Design the metal body of a power tube's cathode. It is heated from inside and carries an electron-emitting coat. Heights are from the top face of the lower spacer.

- Two mica spacers, 0.4 mm thick and 43 mm apart, each have a slot of 1.44 × 4.08 mm for it.
- Heater: a folded filament 3.2 mm wide and 0.5 mm thick, put in from below, giving 9.45 W.
- Coat: 0.08 mm thick on two opposite flat faces, at least 2.5 cm² in all. The nearest grid wire is 1.10 mm from the axis on each side.
- A 1.2 mm wide ribbon is welded to one broad face just under the lower spacer.
- It runs at 780 °C in vacuum and must warm within 40 s.
- Height must stay fixed at the lower spacer, through knocks of 50 times gravity.
- Yearly need: 200,000.

The slots and the grid call for a flat sleeve: 4 × 1.4 mm outside, with 3.4 mm of flat on each broad face. A 40 mm coat on both gives 2.7 cm² and leaves 0.32 mm to the grid wire.

It is 304 strip, 0.1 mm thick, wrapped round a mandrel, seam-welded and nickel-plated. The thin wall keeps it to 0.38 g, so reaching 780 °C takes about 160 J, or 17 s of heater power, besides what the heater itself absorbs and what the sleeve radiates as it warms. At 780 °C it radiates nearly all of the 9.45 W, and below that in proportion to the fourth power of its absolute temperature, so it comes within 20 °C of 780 °C after about 30 s. That leaves 10 s of the 40 s for the heater's own warming, which the surge that it draws while cold shortens; the first tubes must be timed.

The sleeve is 47.4 mm long and stands 1.8 mm out of each spacer, which leaves room for the ribbon below. A pressed rib on each broad face, 0.12 mm high, rests on the lower spacer, and the ribbon, 0.1 mm below that spacer, keeps the sleeve from lifting. The upper end is free, because the sleeve grows about 0.7 mm. Across its width it grows 0.06 mm, inside the slot's 0.08 mm of play.

CAD program (OpenSCAD, mm):

```openscad
/*
Cathode. A seamed sleeve. A rib on each broad face stands on the bottom mica; the upper end is free to grow.

z = 0 is the sleeve's lower end, 2.2 mm below the top face of the lower spacer. MICA_Z counts from the foot of the tube, and cancels out.
*/

$fn = 96;
eps = 0.01;

MICA_Z = 40.8;
MICA_T = 0.4;
CAGE_H = 43;
TOP_Z = MICA_Z + CAGE_H + 2 * MICA_T;
CATHODE_W = 4;
CATHODE_T = 1.4;
CATHODE_WALL = 0.1;
CATHODE_R = 0.2;
CATHODE_OUT = 1.8;
RIB_L = 2;
RIB_W = 0.2;
RIB_H = 0.12;
CATHODE_L = TOP_Z - MICA_Z + 2 * CATHODE_OUT;
RIB_Z = CATHODE_OUT + MICA_T + RIB_H + RIB_W / 2;

module rounded_rect(size, r) {
    offset(r = r)
        square([size[0] - 2 * r, size[1] - 2 * r], center = true);
}

module cathode() {
    linear_extrude(CATHODE_L)
        difference() {
            rounded_rect([CATHODE_T, CATHODE_W], CATHODE_R + CATHODE_WALL);
            rounded_rect([CATHODE_T - 2 * CATHODE_WALL, CATHODE_W - 2 * CATHODE_WALL], CATHODE_R);
        }
}

module rib() {
    foot = [RIB_W + 2 * RIB_H, RIB_L + 2 * RIB_H];

    translate([CATHODE_T / 2, 0, RIB_Z])
        rotate([0, 90, 0])
            hull() {
                translate([0, 0, -eps])
                    linear_extrude(eps)
                        square(foot, center = true);
                linear_extrude(RIB_H, scale = [RIB_W / foot[0], RIB_L / foot[1]])
                    square(foot, center = true);
            }
}

module hollow() {
    translate([-CATHODE_WALL, 0, 0])
        rib();
}

difference() {
    union() {
        cathode();
        rib();
        mirror([1, 0, 0]) rib();
    }
    hollow();
    mirror([1, 0, 0]) hollow();
}
```
